Design the housing over the drive and electronics of a classroom robot arm; it keeps fingers out of the gears' mesh and lets warm air out. Sizes are in mm from the middle of the base, heights from the table. The base plate is 156.4 x 134.4 x 5, with 13 wide ears running out diagonally at the corners to screws at (±86.5, ±75). Gears turn up to a height of 41.5, and the arm's yoke turns from 50.5 upward on a 32 mm hub at (-23, 0). A servo bridge, 30 x 74, rises through the top about (43, 8); its long sides are open below its plate, which lies 54 to 56 high, and a pinion 56 across turns under it at (43, 0). M4 nuts wait at x = ±66, height 16, on faces at y = ±67.8. At the rear, sockets lie between x = -56 and 2 up to a height of 15, and a USB plug 8.5 thick at x = 15.5, height 15.7. A rocker switch (cut-out 19.2 x 13, bezel 21 x 15) faces the user, and five leads need tying at the rear. 300 a year.

At 300 a year a folded sheet beats a moulded or drawn shell, which would need its own tool. I use 1.2 mm DC01, which folds tightly, and powder coat it.

The box is 160 x 138 x 44 mm, so its top passes between gears and yoke. Front and rear slope at 50 degrees from a height of 22. The slope is 28.7 mm long, enough for the switch's 21 mm bezel, and turns it toward the user. Two holes in the rear slope take a tie for the leads.

A 35 mm hole clears the hub by 1.5 all round, and a 41 x 76 window clears the bridge by 1 at each end. The bare window leaves 4.5 and 6.5 open beside the bridge, and the 10 mm between top and bridge plate let a finger in to the pinion's teeth, 2.5 below the top. So a 1.2 mm steel angle is spot-welded onto the top along each long side of the window, before coating. It is 75 long, with an upright 11 high whose inner face stands at x = 26.5 or 59.5, and a foot 16 wide turned away from the bridge; that leaves a gap of 1.5. The uprights end at a height of 55, 1 above the underside of the bridge's plate, and the yoke turns 16 clear of them. The corners are notched 5.5 high over the ears. The rear wall is cut open from below to a height of 16, and higher at the USB plug, so the cover lifts off without touching the sockets. Thirteen slots in each side wall, 1.3 mm wide, let air through but no finger.

The part in CadQuery (millimetres):

```python
"""Cover."""

import math
import cadquery as cq

M3_CLEAR = 3.4
M4_CLEAR = 4.5
COVER_W, COVER_D, COVER_H, COVER_T = 160, 138, 44, 1.2
CREASE, SLOPE = 22, 50
SLOPE_L = (COVER_H - CREASE) / math.sin(math.radians(SLOPE))
TOP_HALF = COVER_D / 2 - (COVER_H - CREASE) / math.tan(math.radians(SLOPE))
COVER_LIFT = 0.4
CORNER_GAP = 0.5  # the corner seams stay this far open so that the walls fold past each other
NOTCH_X, NOTCH_Y, NOTCH_H = 68.5, 57, 5.5  # the cover's corners step over the ears
VENTS, VENT_PITCH, VENT_W, VENT_H, VENT_Z = 13, 6.2, 1.3, 12, 30
WINDOW_W, WINDOW_L, WINDOW_X, WINDOW_Y = 41, 76, 44, 8
BRIDGE_X, BRIDGE_W = 43, 30
GUARD_GAP, GUARD_H, GUARD_FOOT, GUARD_L = 1.5, 11, 16, 75  # angles beside the servo bridge keep fingers off the pinion
SWITCH_X, SWITCH_CUT = 59, (19.2, 13)  # cut-out of a 21 x 15 rocker switch
PORT_LEFT, PORT_TOP = -56.5, 16  # the rear wall steps over the board's sockets, so that the cover lifts off them
USB_W, USB_UP = 14, 3  # there the step runs on through the crease, for a mini-B plug 8.5 thick about a height of 15.7
RELIEF_X, RELIEF_UP, TIE_PITCH = -30, 17, 10  # two holes in the rear slope take a tie for the leads
COVER_SCREW_X, COVER_SCREW_Z = 66, 16
YAW_X = -23
HUB_HOLE = 35
BOARD_X = -15.5
NANO_X = 31
SLOPE_SIN, SLOPE_COS = math.sin(math.radians(SLOPE)), math.cos(math.radians(SLOPE))
FRONT_SLOPE = cq.Plane((0, -COVER_D / 2, CREASE), (1, 0, 0), (0, -SLOPE_SIN, SLOPE_COS))
REAR_SLOPE = cq.Plane((0, COVER_D / 2, CREASE), (-1, 0, 0), (0, SLOPE_SIN, SLOPE_COS))
X, Y, Z = cq.Vector(1, 0, 0), cq.Vector(0, 1, 0), cq.Vector(0, 0, 1)


def polar(r, angle):
    return r * math.cos(math.radians(angle)), r * math.sin(math.radians(angle))


def bend(start, end, first, last, t, r):
    """A bend in sheet about the line from start to end, between two outward normals."""
    run, turn = cq.Vector(end) - cq.Vector(start), math.degrees(first.getAngle(last))
    return (
        cq.Workplane(cq.Plane(start, first, first.cross(last)))
        .moveTo(r, 0)
        .threePointArc(polar(r, turn / 2), polar(r, turn))
        .lineTo(*polar(r + t, turn))
        .threePointArc(polar(r + t, turn / 2), (r + t, 0))
        .close()
        .extrude(run.Length)
    )


def wall(y):
    """The x-z plane at y; its sketches extrude toward -y."""
    return cq.Workplane("XZ", origin=(0, y, 0))


t, r = COVER_T, 2 * COVER_T
hw, hd, fold_z = COVER_W / 2, COVER_D / 2, COVER_H - r
upper, lower = r * math.tan(math.radians(SLOPE / 2)), r * math.tan(math.radians(45 - SLOPE / 2))
top_x, top_y, slope_end, inset = hw - r, TOP_HALF - upper, SLOPE_L - upper, t + CORNER_GAP
slope_out = FRONT_SLOPE.zDir
knee_z = CREASE - inset * math.tan(math.radians(45 - SLOPE / 2))
shoulder_y = hd - inset - (fold_z - t - knee_z) / math.tan(math.radians(SLOPE))

# the front and the right wall
slope = (
    cq.Workplane(FRONT_SLOPE)
    .polyline([
        (-hw, lower), (hw, lower), (hw, slope_end - t), (top_x, slope_end - t),
        (top_x - t, slope_end), (t - top_x, slope_end), (-top_x, slope_end - t), (-hw, slope_end - t),
    ])
    .close()
    .extrude(-t)
)
edge = [(NOTCH_X, COVER_LIFT), (NOTCH_X, NOTCH_H), (hw, NOTCH_H), (hw, CREASE - lower)]
front = (
    wall(t - hd)
    .polyline(edge + [(-x, z) for x, z in reversed(edge)])
    .close()
    .pushPoints([(-COVER_SCREW_X, COVER_SCREW_Z), (COVER_SCREW_X, COVER_SCREW_Z)])
    .circle(M4_CLEAR / 2)
    .extrude(t)
)
edge = [
    (NOTCH_Y, COVER_LIFT), (NOTCH_Y, NOTCH_H), (hd - inset, NOTCH_H), (hd - inset, knee_z),
    (shoulder_y, fold_z - t), (top_y, fold_z - t), (top_y - t, fold_z),
]
side = (
    cq.Workplane("YZ", origin=(hw - t, 0, 0))
    .polyline(edge + [(-y, z) for y, z in reversed(edge)])
    .close()
    .center(0, VENT_Z)
    .rarray(VENT_PITCH, 1, VENTS, 1)
    .rect(VENT_W, VENT_H)
    .extrude(t)
)
half = (
    bend((t - top_x, -top_y, fold_z), (top_x - t, -top_y, fold_z), Z, slope_out, t, t)
    .union(slope)
    .union(bend((-hw, r - hd, CREASE - lower), (hw, r - hd, CREASE - lower), slope_out, -Y, t, t))
    .union(front)
    .union(bend((top_x, t - top_y, fold_z), (top_x, top_y - t, fold_z), Z, X, t, t))
    .union(side)
)

cover = (
    cq.Workplane("XY", origin=(0, 0, COVER_H))
    .rect(2 * top_x, 2 * top_y)
    .moveTo(YAW_X, 0)
    .circle(HUB_HOLE / 2)
    .moveTo(WINDOW_X, WINDOW_Y)
    .rect(WINDOW_W, WINDOW_L)
    .extrude(-t)
    .rarray(2 * top_x, 2 * top_y, 2, 2)
    .circle(t)  # corner reliefs
    .cutBlind(-t)
    .union(half)
    .union(half.rotate((0, 0, 0), (0, 0, 1), 180))
)

# the guards, spot-welded by their feet before coating
for s in (-1, 1):
    face, back, end = (BRIDGE_X + s * (BRIDGE_W / 2 + GUARD_GAP + out) for out in (0, t, GUARD_FOOT))
    cover = cover.union(
        wall(WINDOW_Y + GUARD_L / 2)
        .moveTo(end, COVER_H)
        .lineTo(face + s * r, COVER_H)
        .tangentArcPoint((face, COVER_H + r), relative=False)
        .lineTo(face, COVER_H + GUARD_H)
        .lineTo(back, COVER_H + GUARD_H)
        .lineTo(back, COVER_H + 2 * t)
        .tangentArcPoint((back + s * t, COVER_H + t), relative=False)
        .lineTo(end, COVER_H + t)
        .close()
        .extrude(GUARD_L)
    )

switch = (
    cq.Workplane(FRONT_SLOPE)
    .moveTo(SWITCH_X, SLOPE_L / 2 - 1)
    .rect(SWITCH_CUT[1], SWITCH_CUT[0])
    .extrude(-t)
)
relief = (
    cq.Workplane(REAR_SLOPE)
    .pushPoints([(-RELIEF_X, RELIEF_UP - TIE_PITCH / 2), (-RELIEF_X, RELIEF_UP + TIE_PITCH / 2)])
    .circle(M3_CLEAR / 2)
    .extrude(-t)
)
left, right = (BOARD_X + NANO_X + s * USB_W / 2 for s in (-1, 1))
ports = (
    wall(hd)
    .moveTo(PORT_LEFT, 0)
    .lineTo(PORT_LEFT, PORT_TOP - 2)
    .tangentArcPoint((PORT_LEFT + 2, PORT_TOP), relative=False)
    .lineTo(left - 2, PORT_TOP)
    .tangentArcPoint((left, PORT_TOP + 2), relative=False)
    .lineTo(left, CREASE)
    .lineTo(right, CREASE)
    .lineTo(right, 0)
    .close()
    .extrude(r)
)
usb = (
    cq.Workplane(REAR_SLOPE)
    .moveTo(-left, 0)
    .lineTo(-left, USB_UP - 1)
    .tangentArcPoint((-left - 1, USB_UP), relative=False)
    .lineTo(-right + 1, USB_UP)
    .tangentArcPoint((-right, USB_UP - 1), relative=False)
    .lineTo(-right, 0)
    .close()
    .extrude(-r)
)

result = cover.cut(switch).cut(relief).cut(ports).cut(usb)
```
